In a laser welding head this tube holds the collimating lens and guides the sliding fibre socket that sets the focus. Heights are from the face it stands on.

- Below: M24 x 1 thread, 7.2 mm deep in a bore 9.6 mm deep, in a cooled foot.
- Lens: 20 mm across, seated at 32 mm, with a 17 mm clear way for the beam; a ring with an M22 x 1 thread holds it from above.
- Slide: 26 mm across, lower end at 43.5 mm, moving 1 mm each way. An M4 screw with a dog point enters its keyway at 48 mm and locks it.
- Focus ring: 34 mm across and 3 mm thick, turning on top of the tube. The socket's underside stands at 58 mm in mid-travel and drops to the ring at its lowest.
- Fibre and socket pull with up to 2 N m at the foot.
- 120 a year; no dust may reach the lens.

Lens and slide must share one axis, so the barrel is turned from 6061, with lens seat and guide bored from the same end.

The socket at its lowest stands at 57 mm and the ring takes 3 mm, so the barrel ends at 54 mm. Its bore steps down from the top: 26.01 mm for the slide, M22 x 1 for the ring, 20.1 mm for the lens, then 17 mm for the beam. The guide starts at 42 mm, half a millimetre below the slide's lowest point.

A 34 mm outside matches the focus ring and leaves a 4 mm wall, enough for nearly six turns of the M4 locking screw. The weakest place is the relief above the lower thread, 22.4 mm over a 17 mm bore. There 2 N m gives 2.7 MPa. The shoulder beside it seats on the foot, closes the joint and leads heat away.

The model, in OpenSCAD:

```openscad
// Collimator barrel.

$fn = 96;
eps = 0.01;

FOOT_TOP = 54;
BARREL_D = 34;
BARREL_TOP = 112;

FOCUS_RING_THREAD = 26;
FOCUS_RING_T = 3;
FOCUS_RING_TRAVEL = 1;

FOCUS_SLIDE_LOW = 97.5;
FOCUS_SLIDE_KEY = 102;

// plano-convex
LENS_D = 20;
LENS_THREAD = 22;
LENS_CLEAR = 17;
LENS_SEAT = 26;

BARREL_LONG = BARREL_TOP - FOOT_TOP - FOCUS_RING_T - FOCUS_RING_TRAVEL;
BARREL_SEAT = BARREL_TOP - FOOT_TOP - LENS_SEAT;  // where the lens lies
BARREL_GUIDE = FOCUS_SLIDE_LOW - FOOT_TOP - FOCUS_RING_TRAVEL - 0.5;  // where the slide's bore starts

function radial(p) = [p[0] / 2, p[1]];
function toward(a, b, c) = a + c * (b - a) / norm(b - a);

// A body of revolution about z, through [diameter, z]; a third number chamfers that corner.
module turned(points) {
    n = len(points);
    rotate_extrude()
        polygon([
            for (i = [0 : n - 1])
                let (
                    p = points[i],
                    here = radial(p),
                    before = radial(points[(i + n - 1) % n]),
                    after = radial(points[(i + 1) % n])
                )
                each len(p) > 2
                    ? [toward(here, before, p[2]), toward(here, after, p[2])]
                    : [here]
        ]);
}

module barrel() {
    long = BARREL_LONG;
    d = BARREL_D;
    guide = FOCUS_RING_THREAD + 0.01;
    lens = BARREL_SEAT;

    difference() {
        // threads M24 and M22 x 1
        turned([
            [LENS_CLEAR, -7, 0.3],
            [24, -7, 0.7],
            [24, -2],
            [22.4, -2],
            [22.4, 0],
            [d, 0, 0.5],
            [d, long, 0.5],
            [guide, long, 0.3],
            [guide, BARREL_GUIDE],
            [LENS_THREAD, BARREL_GUIDE],
            [LENS_THREAD, lens + 2.5],
            [LENS_D + 0.1, lens + 2.5],
            [LENS_D + 0.1, lens],
            [LENS_CLEAR, lens]
        ]);

        // for the dog screw, at the back
        translate([0, 0, FOCUS_SLIDE_KEY - FOOT_TOP])
            rotate([-90, 0, 0])
                cylinder(d = 4, h = d / 2 + eps);
    }
}

barrel();
```
